- Intermediate shaft in the gear train that locks a robot's tool changer: takes torque from a wheel and passes it to the last gear.
- Heights count from the inner face of the lower bearing bush.
- Bearings: two sintered bushes, 3 mm bore and 3 mm long, with 13.5 mm between their inner faces.
- Wheel carried: 3.8 mm H7 bore, 2.4 mm thick, at 5.6 to 8 mm height.
- Gear driven: 66 teeth, module 0.4, 20°, profile shift -0.3; axis 15.6 mm away; teeth from 8.4 to 13.4 mm height. Reduction 66 to 12.
- Below 3.4 mm height, a neighbouring wheel leaves a radius of 2.1 mm.
- Torque: up to 0.81 Nm in both directions, limited by a slip clutch; about 320 rpm.
- Runs in grease. Yearly need: 400.

At 0.81 Nm, a pinion with a 2.4 mm pitch radius carries 0.81 / 0.0024 = 340 N on its teeth. Shaft and teeth are therefore one piece of 42CrMo4, turned, hobbed, nitrided and ground.

Twelve teeth would be undercut at the root; a profile shift of +0.3 avoids that. They are 5.4 mm long and cover the driven gear's full 5 mm.

The wheel is a separate part, because a hob could not run out beside it. Its seat is 3.83 mm, up to 0.03 mm tight in the 3.8 mm bore, and smaller than the teeth's 4.04 mm root circle. The hob passes over it, and the ends of the teeth form a shoulder to press the wheel against. The seat sees 16 x 810 / (π x 3.83³) = 73 MPa in torsion.

Below the seat the shaft is 3.6 mm thick, which clears the neighbouring wheel by 0.3 mm. The journals are 2.97 mm. Their shoulders stand 13.3 mm apart, so the shaft has 0.2 mm of end play.

The part in CadQuery (millimetres):

```python
"""Second pinion. Here z = 0 is the lower journal's shoulder, 0.1 mm above the inner face of the lower bush."""

from math import acos, cos, degrees, pi, radians, sin, tan
import cadquery as cq


def polar(radius, angle):
    return radius * cos(radians(angle)), radius * sin(radians(angle))


WHEEL_PRESS = 0.03
MODULE, SHIFT, BACKLASH = 0.4, 0.3, 0.04
PINION_TEETH = 12
PIN_D = 3
PIN_L = 20
BEARING_L = 3
JOURNAL_D = PIN_D - 0.03
MOTOR_Z, PLATE_T, BRIDGE_T, END_PLAY = 20, 4, 2.5, 0.1
PLATE_Z, BRIDGE_Z = MOTOR_Z + PLATE_T, MOTOR_Z + PIN_L
GEAR_Z, ROOF_Z = PLATE_Z + END_PLAY, BRIDGE_Z - BRIDGE_T
SEAT_D = 3.8
SHANK_D = 3.6
SHAFT_L = ROOF_Z - END_PLAY - GEAR_Z
WHEEL_T = 2.4
SECOND_SHOULDER = 7.9


def tip_radius(teeth, shift):
    return MODULE * (teeth / 2 + 1 + shift)


def toothing(teeth, shift):
    """Involute teeth of 20 degrees, the first one on +x."""
    pressure, tip = radians(20), tip_radius(teeth, shift)
    base, root = MODULE * teeth / 2 * cos(pressure), tip - 2.25 * MODULE
    half = (pi / 2 + 2 * shift * tan(pressure) - BACKLASH / MODULE) / teeth + tan(pressure) - pressure

    def flank(tooth, side):
        rolls = [(r, acos(min(1, base / r))) for r in (root, (root + tip) / 2, tip)]
        return [polar(r, 360 * tooth / teeth + side * degrees(half - tan(roll) + roll)) for r, roll in rolls]

    gear = cq.Workplane("XY").moveTo(*flank(0, -1)[0])
    for tooth in range(teeth):
        rise, fall = flank(tooth, -1), flank(tooth, 1)
        if tooth > 0:
            gear = gear.lineTo(*rise[0])
        gear = gear.threePointArc(rise[1], rise[2]).lineTo(*fall[2]).threePointArc(fall[1], fall[0])
    return gear.close()


press = WHEEL_PRESS
seat = SECOND_SHOULDER - WHEEL_T
start = SECOND_SHOULDER
end = SHAFT_L

shaft = toothing(PINION_TEETH, SHIFT).extrude(end - start).translate((0, 0, start))
for diameter, z0, z1 in (
    (JOURNAL_D, -BEARING_L, SHAFT_L + BEARING_L),
    (SHANK_D, 0, SHAFT_L),
    (SEAT_D + press, seat, start),
):
    shaft = shaft.union(cq.Workplane("XY", origin=(0, 0, z0)).circle(diameter / 2).extrude(z1 - z0))

result = shaft.faces("<Z or >Z").edges().chamfer(0.2)
```
